At the waist of a fighting robot, this bracket carries the whole torso on a bending drive of 10 N m peak, from 15° back to 30° forward, with soft stops 1° past each end that must take 16 N m from a blow on the head. From the drive's axis (x along it, y rearward, z up, in mm), the drive is 46 in diameter and has an output flange at each end, 55 apart over both, with four M4 threads on an 18 circle and a 6 mm centre recess; the torso's base bolts on at z 36 with four M3 screws at (±16, ±8). The stops are polyurethane bushes, 10 in diameter, 5 long and 5 in bore, which land on the fixed yoke's top edges at z −3, between x 22.2 and 25.2 on each side and up to 23 fore and aft; 50 brackets are needed a year.

Both flanges should share the torque, so the bracket is a U that spans them. At 10 N m each M4 screw then carries 10 / 2 / 0.009 / 4 = 139 N.

I cut it from 3.04 mm 5052 sheet, which folds without cracking, with two bends of 4 mm inside radius. The cheeks stand 55.4 mm apart, so it slides over the flanges with 0.2 mm a side. A 6.2 mm centre hole takes a mandrel that lines it up while the screws are tightened.

Each cheek widens to carry two bushes at 20 mm from the axis. Their centres are at (y 18.6, z 7.4) and (−16.0, 12.0), which brings them onto the yoke at 16° back and 31° forward. The blow on the head puts 16 / 0.020 / 2 = 400 N on each bush. They sit on M5 screws in threads tapped through the cheeks.

The 30 mm wide back has four holes for clinch nuts, since nobody can hold a loose nut above the drive.

The part in FreeCAD (millimetres):

```python
"""Waist fork. Drawn with its back down."""

import math

import FreeCAD as App
import Part
from FreeCAD import Vector

THICK = 3.04
THICK_R = 4
CLEAR = {2.5: 2.9, 3: 3.4, 4: 4.5}  # clearance holes, ISO 273 medium
CHEEK_PLAY = 0.2  # each side between a folded bracket and the unit that it slides over
CLINCH_HOLE = 4.2  # self-clinching nut M3
SERVO_SPAN = 55
HORN_PCD = 18
WAIST_Z, TORSO_Z, WAIST_RANGE = 408, 444, (-15, 30)
BUFFER, BUFFER_R, BUFFER_GAP = (5, 10, 5), 20, 1  # rubber bushes on the fork: sizes, radius from the axis, degrees past the range at which they land on the yoke
WAIST_FORK_W, WAIST_FORK_HOLES = 30, [(x, y) for x in (-16, 16) for y in (-8, 8)]
WAIST_CHEEK = [(-15, 24), (-24, 17), (-22, 4), (-10, -15), (10, -15), (26, 2), (26, 12), (15, 24)]
YOKE_TOP = -3
SPIGOT = 6
SIDES = {1: "left", -1: "right"}
FAR = 700


def sin(angle):
    return math.sin(math.radians(angle))


def cos(angle):
    return math.cos(math.radians(angle))


def circle_of(pcd, count=4, start=45, centre=(0, 0)):
    return [(centre[0] + pcd / 2 * cos(start + 360 * k / count), centre[1] + pcd / 2 * sin(start + 360 * k / count)) for k in range(count)]


def across(axis, point, level):
    """A point on the plane square to an axis: (y, z) on x, (x, z) on y, (x, y) on z."""
    u, v = point
    return {"x": Vector(level, u, v), "y": Vector(u, level, v), "z": Vector(u, v, level)}[axis]


def along(axis, length):
    return across(axis, (0, 0), length)


def slab(axis, outline, start, end, radii):
    """An outline, with a radius for each corner, extruded along an axis."""
    points = [across(axis, point, start) for point in outline]
    corners = []
    for k, (p, radius) in enumerate(zip(points, radii)):
        if not radius:
            corners.append((p, p, p))
            continue
        a = (points[k - 1] - p).normalize()
        b = (points[(k + 1) % len(points)] - p).normalize()
        half = a.getAngle(b) / 2
        reach = radius / math.tan(half)
        middle = p + (a + b).normalize() * (radius / math.sin(half) - radius)
        corners.append((p + a * reach, middle, p + b * reach))
    edges = []
    for k, (first, middle, last) in enumerate(corners):
        edges.append(Part.LineSegment(corners[k - 1][2], first).toShape())
        if radii[k]:
            edges.append(Part.Arc(first, middle, last).toShape())
    return Part.Face(Part.Wire(edges)).extrude(along(axis, end - start))


def holes(axis, centres, d, start=-FAR, end=FAR):
    return [Part.makeCylinder(d / 2, end - start, across(axis, centre, start), along(axis, 1)) for centre in centres]


def channel(span, back, tip, t, radius, start, end):
    """A U along y: span between its cheeks, the outside of its back at z = back, the cheeks up to z = tip."""
    inner = [(-span / 2, tip), (-span / 2, back + t), (span / 2, back + t), (span / 2, tip)]
    outer = [(span / 2 + t, tip), (span / 2 + t, back), (-span / 2 - t, back), (-span / 2 - t, tip)]
    return slab("y", inner + outer, start, end, [0, radius, radius, 0, 0, radius + t, radius + t, 0])


HORN_HOLES = circle_of(HORN_PCD)
WAIST_FORK_IN = SERVO_SPAN / 2 + CHEEK_PLAY  # inner faces of the cheeks
BUFFER_RISE = math.degrees(math.asin((YOKE_TOP + BUFFER[1] / 2) / BUFFER_R)) + BUFFER_GAP
BUFFER_HOLES = [(-math.copysign(BUFFER_R, limit) * cos(abs(limit) + BUFFER_RISE), BUFFER_R * sin(abs(limit) + BUFFER_RISE)) for limit in WAIST_RANGE]
CENTRE = [(0, 0)]

fork = channel(2 * WAIST_FORK_IN, WAIST_Z - TORSO_Z, 0, THICK, THICK_R, -WAIST_FORK_W / 2, WAIST_FORK_W / 2)
cheeks = [
    slab("x", [(-y, -z) for y, z in WAIST_CHEEK], side * WAIST_FORK_IN, side * (WAIST_FORK_IN + THICK), [6] * len(WAIST_CHEEK))
    for side in SIDES
]
fork = fork.multiFuse(cheeks).removeSplitter()

cuts = holes("x", CENTRE, SPIGOT + 0.2)  # a mandrel centres it on the horns while the screws are tightened
cuts += holes("x", HORN_HOLES, CLEAR[4])
cuts += holes("x", [(-y, -z) for y, z in BUFFER_HOLES], BUFFER[0])
cuts += holes("z", WAIST_FORK_HOLES, CLINCH_HOLE)
for hole in cuts:
    fork = fork.cut(hole)

result = fork
Part.show(result)
```
